- Job: in a robot arm's drive, clamp the output bearing's inner ring to the output hub, and pass the gear's torque to that hub.
- Datum: the ring's rear face, z = 0, counted away from the output.
- Inner ring: 40 mm bore, 52 mm outside. It stands 0.1 mm proud of the hub's end. The standing outer ring begins at 53 mm diameter.
- Hub: a 10.96 mm pilot passes through the middle; six M5 threads on a 19 mm circle.
- Gear cup: its rigid boss, 27.2 mm across, seats at z = 3.5. Outside the boss its thin floor flexes at every turn, from z = 3.8.
- Load: 70 N m peak, through the six screws' clamping.
- Closed, greased space. 800 needed each year.

The torque passes by friction. Each screw's share is 70 / 0.0095 / 6 = 1.2 kN, which at a friction of 0.15 needs 8.2 kN of preload. An M5 screw of class 8.8 gives only about 7 kN, so all six must be class 12.9, which gives about 12 kN. Six of those press on about 333 mm² of boss, or 216 MPa, which 7075 bears easily.

The washer is turned from bar, with six 5.5 mm holes drilled afterwards. At 46 mm diameter it overlaps the inner ring by 3 mm all round and stays 3.5 mm inside the outer ring.

The body is 3 mm thick. Only a 27.2 mm face in the middle rises another 0.5 mm to meet the boss. That step leaves 0.8 mm beside the cup's flexing floor; a flat washer would leave 0.3 mm.

CAD program (OpenSCAD, mm):

```openscad
// Arm hub washer. Clamps the output bearing's inner ring to the hub. The brief's z = 0 is z = -14 here, and +z points toward the output.

$fn = 96;
eps = 0.01;

CLEAR_M5 = 5.5;

ARM_OD = 46;
ARM_BACK = -14;
ARM_BOSS = -17.5;

FLEX_BOSS = 27.2;
FLEX_BORE = 11;
FLEX_PCD = 19;
FLEX_SCREWS = 6;

STEP = 0.5;
CHAMFER = 0.3;

module ring(pcd, count, start = 0) {
    for (k = [0 : count - 1])
        rotate([0, 0, start + 360 * k / count])
            translate([pcd / 2, 0, 0])
                children();
}

// A profile of (radius, z), turned about z
module body() {
    rotate_extrude()
        polygon([
            [FLEX_BORE / 2 + CHAMFER, ARM_BOSS],
            [FLEX_BOSS / 2, ARM_BOSS],
            [FLEX_BOSS / 2, ARM_BOSS + STEP],
            [ARM_OD / 2, ARM_BOSS + STEP],
            [ARM_OD / 2, ARM_BACK],
            [FLEX_BORE / 2 + CHAMFER, ARM_BACK],
            [FLEX_BORE / 2, ARM_BACK - CHAMFER],
            [FLEX_BORE / 2, ARM_BOSS + CHAMFER]
        ]);
}

module washer() {
    difference() {
        body();
        ring(FLEX_PCD, FLEX_SCREWS)
            translate([0, 0, ARM_BOSS - eps])
                cylinder(d = CLEAR_M5, h = ARM_BACK - ARM_BOSS + 2 * eps);
    }
}

washer();
```
